When a robot's roll gears are assembled, the fitter sets their backlash by swinging the cover that carries one of them. Design the small piece he turns to do it.

Datum is the housing's machined face. There is an 8 mm reamed hole in it, 6.5 mm deep, with an M4 thread below that reaches 18 mm from the datum. The cover lies on the datum face and is 10 mm thick. It swings on a dowel 124 mm away. Round your hole it has a slot 12 mm wide and 14 long, whose long way points to the dowel.

Moving the slot sideways changes the gears' centre distance by half as much. We need at least ±0.05 mm there, set finely and held while the cover's own screws are tightened; those carry the load afterwards. He works from outside with ordinary hand tools. 1,200 a year.

±0.05 mm between the gears means ±0.1 mm at the slot. A round cam ground 0.15 mm off the pin's centre gives ±0.15, so ±0.075 at the gears. At a 20 degree pressure angle that shifts the backlash by 2 × tan 20° × 0.075 = 0.055 mm either way, spread over a half turn, which is fine enough to feel.

The pin is 7.96 mm across and 6 mm long, and turns in the reamed hole. The cam is 11.98 mm, a close fit in the slot's width; the slot's length lets the cover follow its arc round the dowel.

The cam stands 4 mm above the cover, with two flats for a 10 mm spanner that start 0.5 mm clear of it. An M4 screw through a 4.5 mm bore clamps the cam's shoulder on the housing and holds the setting.

It is turned from C45, and the cam is ground last, off centre. It is then blackened and oiled: the black layer holds the oil, and the oil keeps rust away.

The part in build123d (millimetres):

```python
"""Roll eccentric."""

import math
from collections import namedtuple
from build123d import *

def ring(count, circle, start=0, centre=(0, 0), step=None):
    """Spots on a bolt circle."""
    turns = [math.radians(start + k * (step or 360 / count)) for k in range(count)]
    return [(centre[0] + circle / 2 * math.cos(t), centre[1] + circle / 2 * math.sin(t)) for t in turns]


def polar(radius, angle, centre=(0, 0)):
    return ring(1, 2 * radius, angle, centre)[0]


Flat = namedtuple("Flat", "way level outline stock", defaults=[3])
Bore = namedtuple("Bore", "way level spots d floor cored fit", defaults=[0, None])
Pocket = namedtuple("Pocket", "way level outline floor")
BackFace = namedtuple("BackFace", "way level spot d bore")
BackSeat = namedtuple("BackSeat", "way level spot outline bore")
Slot = namedtuple("Slot", "way level spots d floor")
ORIGIN = (0, 0)
REAM_STOCK = 0.2
SEAM = 37
DISC_CUTTER = 5
DRILL_POINT = math.tan(math.radians(20))
PITCH = {3: 0.5, 4: 0.7, 5: 0.8, 6: 1, 8: 1.25, 10: 1.5, 12: 1.75, 16: 2}
CLEAR = {3: 3.4, 4: 4.5, 5: 5.5, 6: 6.6, 8: 9, 10: 11, 16: 18}
PLAY = 0.04
LeadIn = namedtuple("LeadIn", "length width angle")
O_RING = LeadIn(1.5, 1.5 * math.tan(math.radians(30)), 30)
GEAR_COVER = 10
ECCENTRIC_PIN, ECCENTRIC_SUNK, ECCENTRIC_CAM, THROW, THROW_STOCK = 8, 6, 12, 0.15, 0.25


def chamfered(profile):
    out = []
    for before, corner, after in zip(profile[-1:] + profile[:-1], profile, profile[1:] + profile[:1]):
        if len(corner) == 2:
            out.append(corner)
            continue
        for other in (before, after):
            part = corner[2] / math.dist(corner[:2], other[:2])
            out.append((corner[0] + (other[0] - corner[0]) * part, corner[1] + (other[1] - corner[1]) * part))
    return out


def slip(d):
    """The radius of a shaft that slides into a bore of this size."""
    return (d - PLAY) / 2


ECCENTRIC_TOP = GEAR_COVER + 4
ECCENTRIC = chamfered([(CLEAR[4] / 2, -ECCENTRIC_SUNK), (slip(ECCENTRIC_PIN), -ECCENTRIC_SUNK, 0.5), (slip(ECCENTRIC_PIN), 0), (ECCENTRIC_CAM / 2 + THROW_STOCK, 0),
                       (ECCENTRIC_CAM / 2 + THROW_STOCK, ECCENTRIC_TOP, 0.8), (CLEAR[4] / 2, ECCENTRIC_TOP)])
ECCENTRIC_CUTS = [Slot("+Z", ECCENTRIC_TOP, [(x, -8), (x, 8)], 6, GEAR_COVER + 0.5) for x in (-8, 8)]  # flats for a 10 mm spanner


def point(axis, spot, level):
    a, b = spot[:2]
    return Vector({"X": (level, a, b), "Y": (a, level, b), "Z": (a, b, level)}[axis[-1]])


def sign(way):
    return -1 if way[0] == "-" else 1


def direction(way):
    return point(way, ORIGIN, sign(way))


def seat(way, level, spot=ORIGIN, turn=0):
    """The place of a part whose own z points that way."""
    return Location(Plane(point(way, spot, level), point(way, (1, 0), 0), direction(way))) * Rot(0, 0, turn)


def band(outline):
    """The arcs of an outline, each as start, middle and end; straight tangents join them."""
    if len(outline) == 1:
        (a, b, r), = outline
        return [((a + r, b), (a, b + r), (a - r, b)), ((a - r, b), (a, b - r), (a + r, b))]
    normals = []
    for (a, b, r), (c, d, s) in zip(outline, outline[1:] + outline[:1]):
        normals.append(math.atan2(d - b, c - a) - math.acos((r - s) / math.hypot(c - a, d - b)))
    arcs = []
    for k, (a, b, r) in enumerate(outline):
        sweep = (normals[k] - normals[k - 1]) % math.tau - (math.tau if r < 0 else 0)
        arcs.append([(a + r * math.cos(t), b + r * math.sin(t)) for t in (normals[k - 1] + sweep * f for f in (0, 0.5, 1))])
    return arcs


def sheet(axis, outline, level):
    arcs, edges = [[point(axis, p, level) for p in arc] for arc in band(outline)], []
    for arc, following in zip(arcs, arcs[1:] + arcs[:1]):
        edges.append(Edge.make_three_point_arc(*arc))
        if (arc[2] - following[0]).length > 1e-6:
            edges.append(Edge.make_line(arc[2], following[0]))
    return Face(Wire(edges))


def prism(axis, outline, start, end):
    return Solid.extrude(sheet(axis, outline, start), point(axis, ORIGIN, end - start))


def rod(axis, spot, d, start, end):
    return Solid.make_cylinder(d / 2, abs(end - start), Plane(seat("+" + axis[-1], min(start, end), spot, SEAM)))


def turned(profile, axis="Z", spot=ORIGIN):
    """A body of revolution from corners (radius, level), or (radius, level, fillet)."""
    corners = [point(axis, polar(c[0], SEAM, spot), c[1]) for c in profile]
    face = Face(Wire.make_polygon(corners))
    for corner, c in zip(corners, profile):
        if len(c) > 2:
            face = face.fillet_2d(c[2], [face.vertices().sort_by_distance(corner)[0]])
    return Solid.revolve(face, 360, Axis(point(axis, spot, 0), direction(axis)))


def tap_drill(size):
    return round(size - PITCH[size] + 0.01, 1)


def drilled_depth(cut):
    """How deep a hole's drill goes at full diameter: three pitches past a blind thread."""
    return cut.depth + (0 if cut.through else {"tap": 3 * PITCH.get(cut.d, 0), "ream": 1.5}.get(cut.kind, 0))


def removed(cut):
    """The bodies that one machined feature takes away."""
    out = sign(cut.way)
    if isinstance(cut, Flat):
        return [prism(cut.way, cut.outline, cut.level, cut.level + out * (cut.stock + 1))]
    if isinstance(cut, BackFace):  # with a lead-in for an O-ring
        steps = [(0, -O_RING.length), (cut.bore / 2, -O_RING.length), (cut.bore / 2 + O_RING.width, 0), (cut.d / 2, 0), (cut.d / 2, DISC_CUTTER), (0, DISC_CUTTER)]
        return [turned([(q, cut.level - out * down) for q, down in steps], cut.way, cut.spot)]
    if isinstance(cut, BackSeat):
        return [prism(cut.way, cut.outline, cut.level, cut.level - out * DISC_CUTTER)]
    if isinstance(cut, Slot):
        return [prism(cut.way, [(*spot, cut.d / 2) for spot in cut.spots], cut.level + out, cut.floor)]
    if isinstance(cut, Pocket):
        return [prism(cut.way, cut.outline, cut.level + out, cut.floor)]
    r = cut.d / 2
    if isinstance(cut, Bore):
        depth, lead = abs(cut.level - cut.floor), cut.fit.width if cut.fit else 0
        steps = [(0, -1), (r + lead, -1), *([(r + lead, 0), (r, cut.fit.length)] if lead else []), (r, depth), (0, depth)]
    elif cut.through or cut.kind == "flat":
        steps = [(0, -1), (r, -1), (r, cut.depth + cut.through), (0, cut.depth + cut.through)]
    else:
        core, depth = {"tap": tap_drill, "ream": lambda d: d - REAM_STOCK, "drill": float}[cut.kind](cut.d) / 2, drilled_depth(cut)
        steps = [(0, -1), (r, -1), *([(r, cut.depth), (core, cut.depth)] if core < r else []), (core, depth), (0, depth + core * DRILL_POINT)]
    return [turned([(q, cut.level - out * down) for q, down in steps], cut.way, spot) for spot in cut.spots]


def machine(cuts):
    """Takes the machined features out of the part that is being built."""
    for cut in cuts:
        add(removed(cut), mode=Mode.SUBTRACT)


def geared(profile, gaps, cuts=()):
    with BuildPart() as part:
        add(turned(profile))
        if gaps:
            add(gaps, mode=Mode.SUBTRACT)
        machine(cuts)
    return part.part


profile = ECCENTRIC
d = ECCENTRIC_CAM - PLAY / 2
gaps = []
cuts = ECCENTRIC_CUTS

with BuildPart() as part:
    add(geared(profile, gaps, cuts))
    add(rod("Z", (0, THROW), d, -100, 100), mode=Mode.INTERSECT)

result = part.part
```
